A drive pinion hangs on a gearbox's output shaft and has to sit at the right height for its rack. This piece fills the gap between the shaft's shoulder and the pinion.

The shaft is 55 mm in diameter and its shoulder 70 mm. The pinion's hub, 85 mm across, must end up 11 mm below the shoulder. The shaft's key starts 21 mm below the shoulder, so it stays out of the gap.

A bolt in the shaft's end pulls pinion and spacer against the shoulder with about 25 kN. The key carries the torque. Any error in parallelism tilts the pinion on its rack. The parts are oily and go on by hand from below, the spacer first, then the key and the pinion. 60 a year.

What counts here is two parallel faces 11 mm apart, so I turn a plain ring and cut both faces. Free-cutting steel 11SMnPb30 machines quickly and is strong enough.

The outside is 70 mm, the same as the shoulder, so the clamping force passes straight through. The bore is 55.2 mm. With 0.2 mm of play it slides on by hand, and the ring need not centre anything. It has no keyway, since the key ends short of it and goes into the shaft only once the ring is on.

All edges have 0.5 mm chamfers, which keep burrs off the faces and clear the root of the shoulder. That leaves a ring from 56.2 to 69 mm in contact, about 1,260 mm². Under 25 kN the pressure is 20 MPa. The ring is blackened and stays oily in use.

CAD program (OpenSCAD, mm):

```openscad
// Pinion spacer.

$fn = 180;

GRIND = 0.5;  // stock on each ground face
EDGE = 0.5;   // the chamfer of turned pieces
SEAT_STOCK = 4;
DECK_STOCK = 2;
BEAM = 150;
BEAM_BOTTOM = 140;
BEAM_TOP = BEAM_BOTTOM + BEAM;
SEAT_T = 16 - SEAT_STOCK;
RAIL_Z = BEAM_TOP + SEAT_T;
BLOCK_H = 60;
RACK_Z = RAIL_Z;
DECK_T = 30 - DECK_STOCK;
BLOCK_SINK = 3;
DECK_Z = RAIL_Z + BLOCK_H - BLOCK_SINK;
DECK_TOP = DECK_Z + DECK_T;
DRIVE_PLATE_T = 25 - 2 * GRIND;
GEARBOX_Z = DECK_TOP + DRIVE_PLATE_T;
SHAFT_D = 55;
SHAFT_SHOULDER = -23;
PINION_H = 75;
SPACER_D = 70;
SPACER_BORE = SHAFT_D + 0.2;
SPACER_H = GEARBOX_Z + SHAFT_SHOULDER - RACK_Z - PINION_H;

// Turned ring with all four rims chamfered.
module spacer(d, bore, height, edge) {
    rotate_extrude()
        polygon([
            [bore / 2 + edge, 0],
            [d / 2 - edge, 0],
            [d / 2, edge],
            [d / 2, height - edge],
            [d / 2 - edge, height],
            [bore / 2 + edge, height],
            [bore / 2, height - edge],
            [bore / 2, edge]
        ]);
}

spacer(SPACER_D, SPACER_BORE, SPACER_H, EDGE);
```
